Inside a small drone's belly, one piece has to form the battery bay and carry the flight board above it. Positions are x from the centre plane, y rearward and z up from foot level.

The bottom shell's inner floor is at z 44.4. Its screw bosses end at z 54.2, at (±16.2, -1), (±16.2, 21.8) and (±7, -31). The board's underside is at z 58.6, over the first four. The cell, 25 x 43 x 9 mm and 20 g, enters from below with its front at y -20.5, and may swell. Its mated plug, 11.5 x 6.6 x 3.8 mm, lies crosswise at y 33.3; two 1.6 mm leads rise from it to the board at y 30. A slide switch, 8.5 x 3.7 x 3.5 mm, stands on the floor at y -31 and needs holding down. So do the hatch door's 2 mm pins, which lie in open troughs at y -22, z 42.6, x ±13.8 to ±15.6. Make 100,000 a year.

Five jobs in one ABS moulding save parts and screws. A 1 mm roof lies on the six bosses, and 1 mm side walls hang from it to just above the floor, so the mould opens straight.

The roof leaves 0.8 mm over the cell for swelling. Ribs stop the cell 0.4 mm from each end, and openings in the side walls let its heat out.

Four hollow posts lift the board to z 58.6. The board's own screws pass through them into the shell, so board and tray share four screws. Two more screws stand beside the switch, where two ribs hold its case down; a cut-out between them passes its leads.

Two fingers reach down to 0.1 mm above the door's pins and trap them in their troughs. Corner ribs keep the plug in place, and a 7.8 x 7 mm window lets its leads up to the board.

The model, in FreeCAD:

```python
"""Battery tray. Roof and walls of the battery bay. It carries the flight board."""

import math
import FreeCAD as App
import Part
from FreeCAD import Vector

WALL = 1.0
DRAFT = 1.0
PLAY = 0.1
BELLY = 43.4
FLOOR = BELLY + WALL
CLEAR_D = 1.9
BOSS_D = 3.6
CELL_L = 43
CELL_FRONT = -20.5
BAY_HALF, BAY_REAR, TRAY_Z, CELL_PLAY = 13, 35.5, 54.2, 0.4    # the cell has room to swell
BAY_VENTS = [(-17, 2), (6, 20)]      # from y, to y
DOOR_HALF, DOOR_Y, DOOR_PIN_D = 13.6, -22, 2
DOOR_DROP = 0.8
DOOR_Z = BELLY - DOOR_DROP
TROUGH_X = DOOR_HALF + 0.2
TROUGH_END = DOOR_HALF + 2
BOARD_Z = 58.6
BOARD_SCREWS = [(s * 16.2, y) for y in (-1, 21.8) for s in (1, -1)]
POWER_Y = 30
POWER_W, POWER_T, POWER_SOCKET_L, POWER_PLUG_L = 6.6, 3.8, 7, 4.5    # BT2.0 battery plug
POWER_HALF, POCKET_Y = (POWER_SOCKET_L + POWER_PLUG_L) / 2, 33.3    # the mated pair lies across the bay, behind the cell
SWITCH_Y = -31
SWITCH_L = 8.5
SWITCH_H = 3.5
TRAY_SCREWS = [(s * 7, SWITCH_Y) for s in (1, -1)]


def tan(degrees):
    return math.tan(math.radians(degrees))


def rod(x, y, z0, z1, d):
    return Part.makeCylinder(d / 2, abs(z1 - z0), Vector(x, y, min(z0, z1)))


def peg(x, y, root, tip, d, draft=DRAFT):
    """A drafted boss, or the pin that cores a hole: d across at its tip."""
    return Part.makeCone(d / 2 + abs(tip - root) * tan(draft), d / 2, abs(tip - root), Vector(x, y, root), Vector(0, 0, tip - root))


def pad(x0, x1, y0, y1, root, tip, draft=0.6):
    """A drafted rib or block, with these sizes at its tip."""
    grow, up = abs(tip - root) * tan(draft), 1 if tip > root else -1
    x0, x1 = sorted((x0, x1))
    z0, z1 = sorted((-up * y0, -up * y1))
    # The wedge narrows along its own y, which is then turned to point from root to tip
    wedge = Part.makeWedge(x0 - grow, 0, z0 - grow, z0, x0, x1 + grow, abs(tip - root), z1 + grow, z1, x1)
    wedge.Placement = App.Placement(Vector(0, 0, root), App.Rotation(Vector(1, 0, 0), up * 90))
    return wedge


def slab(x, y, w, l, r=0):
    """A block as thick as the roof, centred on x, y, with its upright edges rounded."""
    box = Part.makeBox(w, l, WALL, Vector(x - w / 2, y - l / 2, TRAY_Z))
    if r:
        box = box.makeFillet(r, [e for e in box.Edges if e.BoundBox.ZLength > WALL / 2])
    return box


front, rear, low, cell_end = DOOR_Y - 2.6, BAY_REAR, FLOOR + PLAY / 2, CELL_FRONT + CELL_L + CELL_PLAY
pair_front, pair_top = POCKET_Y - POWER_T / 2 - 2 * PLAY, FLOOR + POWER_W + 2 * PLAY

# Roof
tray = slab(0, (front + rear) / 2, 2 * (BAY_HALF + WALL + 0.3), rear - front + 2 * WALL + 0.6)
tongue = front - SWITCH_Y + 2.4
lugs = [slab(0, front - tongue / 2, 2 * TRAY_SCREWS[0][0] + 1, tongue)]
for x, y in BOARD_SCREWS + TRAY_SCREWS:
    # Each lug is turned so that its seam lies inside the roof
    lugs.append(rod(x, y, TRAY_Z, TRAY_Z + WALL, 5.2).rotated(Vector(x, y, 0), Vector(0, 0, 1), 180 if x > 0 else 0))
tray = tray.fuse(lugs).removeSplitter()

windows = [slab(x, 1.5 + y, 10.4, 20.2, 2) for x in (-6.2, 6.2) for y in (-11, 11)]
windows.append(slab(0, POWER_Y - 1, POWER_W + 1.2, 7, 1))
windows += [slab(x, POWER_Y, 4.6, 9.6, 1.5) for x in (-10.1, 10.1)]
windows.append(slab(0, SWITCH_Y, SWITCH_L - 3, 7))
windows += [rod(x, y, TRAY_Z, TRAY_Z + WALL, CLEAR_D) for x, y in TRAY_SCREWS]
tray = tray.cut(windows)

# Walls
walls = []
for s in (1, -1):
    walls.append(pad(s * BAY_HALF, s * (BAY_HALF + WALL), front - WALL, rear + WALL, TRAY_Z, low))
    walls.append(pad(s * (BAY_HALF - 2), s * (BAY_HALF + 0.5), cell_end, cell_end + WALL, TRAY_Z, FLOOR + 2))
    walls.append(pad(s * (SWITCH_L / 2 - 1.2), s * (SWITCH_L / 2 - 0.2), SWITCH_Y - 1.6, SWITCH_Y + 1.6, TRAY_Z, FLOOR + SWITCH_H))
    # Corners that keep the mated plug in place against the door; it drops out with the cell
    corner = pad(s * (POWER_HALF - 1.2), s * (POWER_HALF + 1.2), pair_front - WALL, rear + 0.5, TRAY_Z, pair_top - 1.2)
    walls.append(corner.cut(pad(-POWER_HALF - 2 * PLAY, POWER_HALF + 2 * PLAY, pair_front, rear + 1, FLOOR, pair_top, 5)))
front_wall = pad(-BAY_HALF - 0.5, BAY_HALF + 0.5, front - WALL, front, TRAY_Z, low)
walls.append(front_wall.cut(pad(4 - BAY_HALF, BAY_HALF - 4, front - 2 * WALL, front + WALL, BELLY, TRAY_Z - 2, 3)))
walls.append(pad(-BAY_HALF - 0.5, BAY_HALF + 0.5, rear, rear + WALL, TRAY_Z, FLOOR + 2))
tray = tray.fuse(walls).removeSplitter()
tray = tray.cut([pad(-2 * BAY_HALF, 2 * BAY_HALF, fore, aft, BELLY, TRAY_Z - 2, 3) for fore, aft in BAY_VENTS])

stop = pad(-6, 6, CELL_FRONT - CELL_PLAY - WALL, CELL_FRONT - CELL_PLAY, TRAY_Z, FLOOR + 4)
tray = tray.fuse([stop] + [peg(x, y, TRAY_Z + WALL, BOARD_Z, BOSS_D + 0.4) for x, y in BOARD_SCREWS])
tray = tray.cut([rod(x, y, TRAY_Z, BOARD_Z, CLEAR_D) for x, y in BOARD_SCREWS])
tray = tray.fuse([pad(s * (TROUGH_X + 0.1), s * (TROUGH_END - 0.2), DOOR_Y - 0.8, DOOR_Y + 0.8, TRAY_Z + WALL / 2, DOOR_Z + DOOR_PIN_D / 2 + PLAY) for s in (1, -1)])

result = tray.removeSplitter()
Part.show(result)
```
